A carriage runs back and forth under a couch, and its leads travel in a 16 mm energy chain. Please design what the chain's lower run lies in, and what holds its fixed end.

It hangs from the underside of a 40 mm wide steel beam (z = 0, down is negative). Measured sideways from the carriage's side plate, the beam covers 45 to 85 mm.

- The chain's end box has its middle at x = 0, z = -142. It sits against a face 53 mm from the carriage and is 72 mm long, 28 high and 36 deep. A 20 mm spigot and two M4 screws, 60 apart along x, pass through that face.
- The lower run lies with its centre at z = -148, from the box to x = 393 at the end of travel.

The frame's earth wire also needs an M4 point on bare metal here. The load is only the chain's weight. The carriage must never touch it.

One face for the box and one floor for the chain make an angle, so a single bend does it: 2 mm S235, laser-cut and folded, then welded under the beam.

The upright is 160 mm high, with its inner face 53 mm from the carriage. It has a 20.4 mm hole for the spigot and two of 4.5 mm for the screws. The floor's upper face lies at z = -158, which is 2 mm under the chain. Its free edge stops 5 mm short of the carriage's plate.

Along the run the trough goes from x = -43 to 397. That covers the box's 36 mm on one side and the lower run's furthest point on the other, 440 mm in all.

The earth point is a 4.5 mm hole in the upright at x = 97, z = -40, well above the lower run. Its seat is masked when the frame is coated, so the lug meets bare steel.

CAD program (CadQuery, mm):

```python
"""Chain trough. Hangs under the beam; the energy chain lies in it, and its fixed end is at the middle of the travel.

The brief's x = 0 (the end box's middle) is x = 423 here, its z = 0 (the beam's underside) is z = -40, and the carriage's side plate is at y = 145, with the beam toward +Y.
"""

import cadquery as cq

TUBE = 40
SHEET_T = 2
MIDDLE = 493
JUNCTION, JUNCTION_U, JUNCTION_PITCH, JUNCTION_SPIGOT = (46, 28, 36), -70, 60, 20
CHAIN_D = 16
CHAIN_R = 48
CHAIN_W = -92
TROUGH_US = (380, 820)
TROUGH_Y = (150, 200)
CLEAR = {3: 3.4, 4: 4.5, 5: 5.5, 6: 6.6, 8: 9}
SIDES = (-1, 1)

JUNCTION_SCREWS, CHAIN_OFF = [(s * JUNCTION_PITCH / 2, 0) for s in SIDES], (JUNCTION[1] - CHAIN_D) / 2  # the chain's socket lies that far off the box's middle

ANCHOR_W, TROUGH_EARTH = CHAIN_W - 2 * CHAIN_R, (520, -80)

t, wall = SHEET_T, TROUGH_Y[1] - SHEET_T / 2
floor = ANCHOR_W - CHAIN_D / 2 - 1.5 * t
middle_x = sum(TROUGH_US) / 2

trough = (
    cq.Workplane("YZ", origin=(TROUGH_US[0], 0, 0))
    .polyline([
        (wall + t / 2, -TUBE),
        (wall + t / 2, floor - t / 2),
        (TROUGH_Y[0], floor - t / 2),
        (TROUGH_Y[0], floor + t / 2),
        (wall - t / 2, floor + t / 2),
        (wall - t / 2, -TUBE),
    ])
    .close()
    .extrude(TROUGH_US[1] - TROUGH_US[0])
    .edges("|X")
    .edges(cq.selectors.NearestToPointSelector((middle_x, wall - t / 2, floor + t / 2)))
    .fillet(t)
    .edges("|X")
    .edges(cq.selectors.NearestToPointSelector((middle_x, wall + t / 2, floor - t / 2)))
    .fillet(2 * t)
)

u, w = MIDDLE + JUNCTION_U, ANCHOR_W + CHAIN_OFF
holes = (
    cq.Workplane("XZ", origin=(0, wall, 0))
    .pushPoints([(u, w)])
    .circle(JUNCTION_SPIGOT / 2 + 0.2)
    .pushPoints([(u + du, w + dw) for du, dw in JUNCTION_SCREWS] + [TROUGH_EARTH])
    .circle(CLEAR[4] / 2)
    .extrude(t, both=True)
)

result = trough.cut(holes)
```
